- This plate parts a robot joint's gear from its motor. It carries the rotor's front bearing and a shaft seal, and keeps the gear coaxial with them.
- Datum: rear face of the gear's brim, z = 0, motor side positive; angles anticlockwise from behind.
- Gear: brim Ø110 with a recess Ø88, 2.8 deep; cup bore Ø61.3 ahead of it. Four screw heads, Ø5.7 × 1.65, stand on the brim on Ø103 from 73°.
- Bearing: Ø47, z −16.5 to −9.5. Its retaining ring has four M2.5 screws on Ø52.5 from 45°.
- Seal: Ø50, z −6.1 to 0.9, on a Ø38 shaft.
- Drum: face at z 3.5, spigot Ø87.97 × 1.8; four M2.5 threads on Ø102 from 39°; O-ring 90 × 1.5 between.
- Winding: begins at z 2.0, Ø64 to Ø81.
- Passing through: twelve M3 on Ø103 from 20°, twelve M4 on Ø102 from 28°, 3 mm dowel at radius 51, 9°.
- Yearly need: 1,000.

Coaxiality rules this part. I turn it from 6061 bar and cut the gear's pilot and the bearing seat in one chucking, so no second clamping comes between them. The pilot is 87.98 mm, with 0.02 mm of play in the brim.

A boss of 58 mm reaches into the gear's cup and clears it by 1.65 mm. Its wall of 5.5 mm takes the retainer's threads. The bearing seat is 6.9 mm deep for a 7 mm bearing, so the retainer presses on the bearing and not on the boss. A 3.4 mm web separates bearing and seal.

On the motor side a well of 83 mm drops to z 0.9 and leaves the winding 1.1 mm. The O-ring's groove is 1.15 mm deep, which squeezes the cord by 23%.

Four slots, 2 mm deep, clear the gear's screw heads. The plate's own screws are countersunk from the front, because the brim lies flat on that face.

CAD program (FreeCAD, mm):

```python
"""Front plate."""

import math

import FreeCAD as App
import Part
from FreeCAD import Vector

BODY_D = 110
RING_Z, RING_T = 16.5, 18.7
BRIM_T = 3.3
PLATE_T = 3.5
BRIM_Z = RING_Z + RING_T
PLATE_Z = BRIM_Z + BRIM_T
SEAM, EDGE, LEAD = 0.2, 0.3, 0.5  # chamfers: outer seams, small edges, lead-ins
PILOT = 0.02
PITCH = {2: 0.4, 2.5: 0.45, 3: 0.5, 4: 0.7}
CLEAR = {2: 2.4, 2.5: 2.9, 3: 3.4, 4: 4.5}
SINK_D = 5.5


def spaced(count, first):
    return [first + k * 360 / count for k in range(count)]


def polar(radius, angle):
    return radius * math.cos(math.radians(angle)), radius * math.sin(math.radians(angle))


def circle_of(diameter, angles):
    return [polar(diameter / 2, angle) for angle in angles]


FIRST_SCREW = 20
RELIEF_ANGLES, RELIEF_W, RELIEF_DEPTH = spaced(4, 73), 6, 2  # slots in the front plate, over the heads of the gear unit's own screws
NOTCH_ANGLES = spaced(12, FIRST_SCREW)
NOTCH_CIRCLE = 103
CASE_HOLES = circle_of(NOTCH_CIRCLE, NOTCH_ANGLES)
MOUNT_HOLES = circle_of(102, spaced(12, FIRST_SCREW + 8))  # 12 x M4 on PCD 102, as on size 25 gear units
PLATE_HOLES = circle_of(102, spaced(4, FIRST_SCREW + 19))
CASE_DOWEL = polar(51, FIRST_SCREW - 11)
SHORT_THREAD_L = 5.5
BRIM_BORE_D = 88
GLAND_DEPTH = 1.15
DRUM_RING_D = 90
FACE_GROOVE_W = 2.4
STATOR_D = 88
DRUM_SPIGOT_L = 1.8
FRONT_BEARING = (35, 47, 7)
SHAFT_SEAL = (38, 50, 7)
FRONT_BEARING_Z = 22
SHAFT_SEAL_Z = 32.4
PLATE_PILOT_L, PLATE_BOSS_D, PLATE_WAIST_D, PLATE_WELL_D = 2.2, 58, 43.5, 83
BEARING_PROUD = 0.1  # the outer ring stands out of its seat, so that the retainer bears on it
PLATE_BOSS_L = PLATE_Z - FRONT_BEARING_Z - BEARING_PROUD
RETAINER_HOLES = circle_of(52.5, spaced(4, 45))


def chamfered(corners):
    """A closed profile of corners (diameter, z) or (diameter, z, chamfer), as plain (diameter, z) points."""
    points = []
    for k, (d, z, *size) in enumerate(corners):
        if not size:
            points.append((d, z))
            continue
        for other_d, other_z, *_ in (corners[k - 1], corners[(k + 1) % len(corners)]):
            share = size[0] / math.hypot((other_d - d) / 2, other_z - z)
            points.append((d + (other_d - d) * share, z + (other_z - z) * share))
    return points


def turned(corners):
    """The solid of a profile revolved about z."""
    points = [Vector(d / 2, 0, z) for d, z in chamfered(corners)]
    section = Part.Face(Part.makePolygon(points + points[:1]))
    return Part.makeSolid(section.revolve(Vector(0, 0, 0), Vector(0, 0, 1), 360).Shells[0])


FRONT_SHOULDER_Z = FRONT_BEARING_Z + FRONT_BEARING[2]
SEAL_FLOOR, PLATE_STEP = SHAFT_SEAL_Z - PLATE_Z, PLATE_T - DRUM_SPIGOT_L - 0.2
PLATE_FLOOR, BEARING_FLOOR = SEAL_FLOOR + SHAFT_SEAL[2], FRONT_SHOULDER_Z - PLATE_Z
PLATE_PROFILE = [
    (FRONT_BEARING[1], -PLATE_BOSS_L, LEAD), (PLATE_BOSS_D, -PLATE_BOSS_L, EDGE), (PLATE_BOSS_D, -PLATE_PILOT_L),
    (BRIM_BORE_D - PILOT, -PLATE_PILOT_L, EDGE), (BRIM_BORE_D - PILOT, 0), (BODY_D, 0, SEAM), (BODY_D, PLATE_T, SEAM),
    (STATOR_D, PLATE_T, SEAM), (STATOR_D, PLATE_STEP), (PLATE_WELL_D, PLATE_STEP), (PLATE_WELL_D, PLATE_FLOOR),
    (SHAFT_SEAL[1], PLATE_FLOOR, LEAD), (SHAFT_SEAL[1], SEAL_FLOOR),
    (PLATE_WAIST_D, SEAL_FLOOR, EDGE), (PLATE_WAIST_D, BEARING_FLOOR, EDGE), (FRONT_BEARING[1], BEARING_FLOOR)]
CASE_PIN = (3, 12, BRIM_Z + 0.8)
PIN_PLAY = 0.1


def blind_hole(d, depth):
    """What a drill, and a tap after it, take out, upward from z = 0."""
    drill_d, drill_depth = d - PITCH[d], depth + 3 * PITCH[d]
    point = drill_d / 2 / math.tan(math.radians(59))
    return turned([(0, 0), (0, drill_depth + point), (drill_d, drill_depth), (drill_d, depth), (d, depth), (d, 0)])


def radial_slots(angles, start, width, depth):
    """Slots with a round inner end, whose centre lies at the radius `start`, open to the outside, upward from z = 0."""
    end = Part.Arc(Vector(start, width / 2, 0), Vector(start - width / 2, 0, 0), Vector(start, -width / 2, 0))
    sides = Part.makePolygon([
        Vector(start, -width / 2, 0), Vector(BODY_D, -width / 2, 0),
        Vector(BODY_D, width / 2, 0), Vector(start, width / 2, 0)])
    slot = Part.Face(Part.Wire([end.toShape()] + sides.Edges)).extrude(Vector(0, 0, depth))
    return [slot.rotated(Vector(0, 0, 0), Vector(0, 0, 1), angle) for angle in angles]


plate = turned(PLATE_PROFILE)

groove_z = Vector(0, 0, PLATE_T - GLAND_DEPTH)
groove = Part.makeCylinder(DRUM_RING_D / 2 + FACE_GROOVE_W, GLAND_DEPTH, groove_z)
groove = groove.cut(Part.makeCylinder(DRUM_RING_D / 2, GLAND_DEPTH, groove_z))

cutters = [groove]
cutters += radial_slots(RELIEF_ANGLES, NOTCH_CIRCLE / 2, RELIEF_W, RELIEF_DEPTH)
for points, d in ((CASE_HOLES, CLEAR[3]), (MOUNT_HOLES, CLEAR[4]), ([CASE_DOWEL], CASE_PIN[0] + PIN_PLAY),
                  (PLATE_HOLES, CLEAR[2.5])):
    cutters += [Part.makeCylinder(d / 2, PLATE_T, Vector(x, y, 0)) for x, y in points]
plate = plate.cut(cutters)

# 90 degree countersinks, in the face at z = 0
sink_r = SINK_D / 2 + SEAM
plate = plate.cut([Part.makeCone(sink_r, 0, sink_r, Vector(x, y, 0)) for x, y in PLATE_HOLES])

retainer_hole = blind_hole(2.5, SHORT_THREAD_L)
plate = plate.cut([retainer_hole.translated(Vector(x, y, -PLATE_BOSS_L)) for x, y in RETAINER_HOLES])

result = plate
Part.show(result)
```
